This upright shaft turns a soldering head through 360° and lets its leads pass down the middle: an 11 mm plug must go through, and a bush made for a 12 mm bore lines the top. Heights are from the lower bearing's underside. Two 20 × 42 × 12 bearings sit at 0 to 12 and 38 to 50, clamped by an M20 × 1 nut 5 mm high. A pulley of 18 mm bore fills 63.3 to 83.5, with an M4 set screw at 79.75. The head's 20 mm bore takes the shaft from −147 to −122, with M5 set screws at −140 and −130 from two sides at right angles. From −117 to −5 the shaft slides through a 26 mm hole; nothing may rise above 94. Worst load: 180 N sideways, 100 mm below the lower end. Torque peaks at 1.2 N m. 150 a year.

All features share one axis, so the shaft is turned, from 303 stainless, which cuts well and needs no plating. It is 232 mm long.

The 180 N acts 253 mm below the middle of the lower bearing, giving 45.5 N m. The 20 mm seat with its 12 mm bore has 684 mm³ there, so the stress is 67 MPa, well below yield. Below the bearing the shaft grows to 25 mm. This makes the bearing's shoulder, stiffens the overhang and still clears the 26 mm hole.

The bore is drilled from both ends, 13 mm from below and 12 mm from above, and steps where they meet. The bearing seat is ground to 20.01 mm.

Two flats 1 mm deep take the head's set screws. They stop 4 mm above the end, and the full-diameter lip left there keeps a loosened head from dropping off. A 0.5 mm flat at the top clocks the pulley.

CAD program (build123d, mm):

```python
"""R shaft, upright. The lower bearing's underside, from which the brief counts heights, is at z = 117 here."""

from build123d import *

CUT = Mode.SUBTRACT
LEAD_IN = 0.5  # chamfer round both ends and the lower edge of the 25 mm part


def both(half):
    return (-half, half)


def across(axis, span):
    """The sketch plane at the start of a span. Its coordinates: (y, z) for X, (x, z) for Y, (x, y) for Z."""
    low, high = sorted(span)
    return {"X": Plane.YZ.offset(low), "Y": Plane.XZ.offset(-high), "Z": Plane.XY.offset(low)}[axis]


def outline(points):
    """A sketch through corners (u, v), or (u, v, radius) where one is rounded."""
    with BuildSketch() as sketch:
        Polygon(*[p[:2] for p in points], align=None)
        for u, v, radius in [p for p in points if len(p) == 3 and p[2]]:
            fillet(sketch.vertices().sort_by_distance((u, v, 0))[0], radius)
    return sketch.sketch


def push(sketch, axis, span, mode=Mode.ADD):
    plane = across(axis, span)
    extrude(plane * sketch, amount=abs(span[1] - span[0]), dir=plane.z_dir, mode=mode)


def prism(axis, points, span, mode=Mode.ADD):
    push(outline(points), axis, span, mode)


def block(x, y, z, mode=Mode.ADD, r=0, along="Z"):
    """A box between two coordinates on each axis; r rounds the edges that run along one of them."""
    (u0, u1), (v0, v1), span = {"X": (y, z, x), "Y": (x, z, y), "Z": (x, y, z)}[along]
    prism(along, [(u0, v0, r), (u1, v0, r), (u1, v1, r), (u0, v1, r)], span, mode)


def turned(points, mode=Mode.ADD):
    """A body of revolution about z, from its half section (radius, z)."""
    revolve(Plane.XZ * outline(points), Axis.Z, mode=mode)


HTD3 = dict(pitch=3, land=0.38, back=0.8, tooth=[(0.35, 1.1), (0.8, 0.6), (0.9, 0)], groove=(2, 1.28), face=10.3, flange=1.2, hub=7.5)
FLAT = 0.5
HOME_GAP = 47


def pulley_long(s):
    return s["hub"] + 2 * s["flange"] + s["face"]


TOP_BRACKET_Z = (240, 258)
HOME_Z = TOP_BRACKET_Z[0] - HOME_GAP
R_PULLEY_Z = HOME_Z + HTD3["hub"] - pulley_long(HTD3)
HOUSING_Z = (117, 167)
SHAFT_D, SHAFT_BORE, SHANK_D, SHAFT_SEAT, SHAFT_Z, SHANK_Z = 20, 12, 25, 18, (-30, 202), -4
SHAFT_FLAT_Z, SHAFT_FLAT_DEEP = (-26, -9), 1  # two flats, square to each other; the lip under them keeps the head from sliding off
SHAFT_WIDE_BORE, SHAFT_STEP = 13, 88  # the bore is drilled from both ends, and steps where they meet
SHAFT_GROUND, SHAFT_GROUND_Z = SHAFT_D + 0.01, (HOUSING_Z[0], HOUSING_Z[1] - 3)  # k5, for the bearings


def shaft_section(stock=0):
    (low, high), r, seat_r, c, shoulder = SHAFT_Z, SHAFT_D / 2, SHAFT_SEAT / 2, LEAD_IN, HOUSING_Z[0]
    outer, ground = SHANK_D / 2, SHAFT_GROUND / 2 + stock
    return [(SHAFT_WIDE_BORE / 2, low), (r - 0.01 - c, low), (r - 0.01, low + c), (r - 0.01, SHANK_Z), (outer - c, SHANK_Z), (outer, SHANK_Z + c), (outer, shoulder), (ground, shoulder), (ground, SHAFT_GROUND_Z[1]),
            (r, SHAFT_GROUND_Z[1] + 0.5), (r, R_PULLEY_Z - 0.4), (r - 0.4, R_PULLEY_Z), (seat_r - 0.01, R_PULLEY_Z), (seat_r - 0.01, high - c), (seat_r - 0.01 - c, high), (SHAFT_BORE / 2, high), (SHAFT_BORE / 2, SHAFT_STEP), (SHAFT_WIDE_BORE / 2, SHAFT_STEP)]


with BuildPart() as shaft:
    turned(shaft_section())
    flat = (SHAFT_D / 2 - SHAFT_FLAT_DEEP, SHAFT_D)
    block(flat, both(SHAFT_D), SHAFT_FLAT_Z, CUT)
    block(both(SHAFT_D), flat, SHAFT_FLAT_Z, CUT)
    block((SHAFT_SEAT / 2 - FLAT, SHAFT_D), both(SHAFT_D), (HOME_Z - 1, SHAFT_Z[1]), CUT)  # clocks the pulley

result = shaft.part
```
